- Job: locate one end of a 42 kg battery in a welded steel vehicle hull, and anchor the strap over that end.
- Datum: hull centreline x = 0, battery end face y = 0 with y running under the battery, hull floor z = 0.
- Hull: 2 mm steel floor; side walls with inner faces at x = ±372 mm.
- Battery: 490 mm wide, needs 2 mm of play at its end. It rests on a foam pad that lies from y = 2 to 32 mm on this part.
- Strap: 30 mm wide feet on upright M6 press-in studs at x = ±266, y = 17 mm.
- Load: a 3 g knock, 1.24 kN along y, or 310 N upward at each stud.
- Environment: closed hull, some damp.
- Quantity: 600 a year, two per vehicle.

The part must stop the battery, support its pad and hold two studs, all along one line. An angle does all three, so it is sawn from 40 x 40 x 3 mm S235 stock and welded in.

It is 744 mm long and reaches both hull walls, so the walls share the load with the thin floor. The upright leg's inner face stands 2 mm off the battery. The lower leg reaches y = 35 mm, 3 mm past the pad.

If the whole 1.24 kN pushed at the top of the upright leg, 37 mm up, the moment would be 46 Nm. Over the battery's width that is 46,000 / (490 x 3² / 6) = 62 MPa.

Two 6 mm holes, 22 mm from the heel, take the studs. They are drilled in a jig, because the strap has to drop over both.

The model, in build123d:

```python
"""Battery chock."""

from functools import cache
from build123d import *

WINDOW_R = 4
HULL_X = 375
SIDE_T = 3
INNER_X = HULL_X - SIDE_T
STRAP_X = 266
CHOCK = 40
CHOCK_T = 3
STRAP_IN = 22
Y = Vector(0, 1, 0)
Z = Vector(0, 0, 1)


def outline(points, radius=0, holes=None, windows=(), window_radius=WINDOW_R):
    """A plate's outline with rounded corners, its windows, and its holes as {diameter: points}."""
    with BuildSketch() as plate:
        Polygon(*points, align=None)
        if radius:
            fillet(plate.vertices(), radius)
        for window in windows:
            with BuildSketch(mode=Mode.SUBTRACT) as cut:
                Polygon(*window, align=None)
                fillet(cut.vertices(), window_radius)
        for diameter, centres in (holes or {}).items():
            with Locations(*centres):
                Circle(diameter / 2, mode=Mode.SUBTRACT)
    return plate.sketch


def at(origin, z=Z, x=None):
    """A place whose z axis points along z."""
    return Location(Plane(origin, x_dir=x, z_dir=z))


@cache
def make_battery_chock():
    """An angle from side to side; one end of the battery stands in it, and its strap pulls on it.
    Its origin lies on the heel, 5 mm outside the battery's end face; here x runs under the battery, y up and z across the hull."""
    with BuildPart() as chock:
        extrude(outline([(0, 0), (CHOCK, 0), (CHOCK, CHOCK_T), (CHOCK_T, CHOCK_T), (CHOCK_T, CHOCK), (0, CHOCK)]), INNER_X, both=True)
        with Locations(*[at((STRAP_IN, CHOCK_T, s * STRAP_X), Y) for s in (-1, 1)]):
            Hole(3, CHOCK_T)
    return chock.part


result = make_battery_chock()
```
